The foremost part of an underwater vehicle is a 15 mm plastic disc round a downward camera, and its upper edge needs protection from scrapes along quay walls, in fresh and salt water. From the camera's axis, the disc is a circle of 85 mm radius centred 15 mm ahead, cut straight 50 mm behind the axis with 16 mm corners; four M4 threads lie at 80 mm radius from the circle's centre, at 70, 150, 210 and 290 degrees from straight aft. Spacers 16 mm across stand on the same face at 30 mm behind the axis and 48 mm to each side, and a 76 mm camera hole must stay free. One is needed a year.

Scraping calls for something harder than plastic at the very edge, and salt water calls for stainless steel. A flat ring, laser-cut from 2 mm 316 sheet, needs no forming. I tumble it so that no sharp edge is left for hands.

Its outline is the disc's own, so the steel edge lies flush and neither part catches.

The width is 10 mm all round. The rear spacers settle that: their outer sides reach 73.8 mm from the circle's centre, and the ring's inner edge is at 75. A ring 2 mm wider would foul them. Along the straight side the ring also stays 2 mm clear of the camera hole.

The four 4.5 mm screw holes lie in the middle of the width, with 2.75 mm of steel on either side.

The model, in CadQuery:

```python
"""Shade rim."""

import math
import cadquery as cq

CLEAR = {3: 3.4, 4: 4.5, 5: 5.5, 6: 6.6}


def polar(r, angle):
    return (r * math.cos(math.radians(angle)), r * math.sin(math.radians(angle)))


SHADE_D = 170
SHADE_AHEAD = 15
SHADE_FLAT = 50
RIM_T = 2
RIM_W = 10
RIM_SCREWS = [polar(SHADE_D / 2 - RIM_W / 2, a) for a in (70, 150, 210, 290)]


def shade_plate(inset=0):
    ahead = (
        cq.Workplane("XY")
        .box(SHADE_D, 2 * SHADE_D, RIM_T, centered=(False, True, False))
        .translate((SHADE_FLAT - inset, 0, 0))
    )
    return (
        cq.Workplane("XY", origin=(-SHADE_AHEAD, 0, 0))
        .circle(SHADE_D / 2 - inset)
        .extrude(RIM_T)
        .cut(ahead)
        .edges("|Z")
        .fillet(16 - inset)
    )


rim = (
    shade_plate()
    .cut(shade_plate(RIM_W))
    .faces(">Z")
    .workplane(origin=(-SHADE_AHEAD, 0, 0))
    .pushPoints(RIM_SCREWS)
    .hole(CLEAR[4])
)

result = rim
```
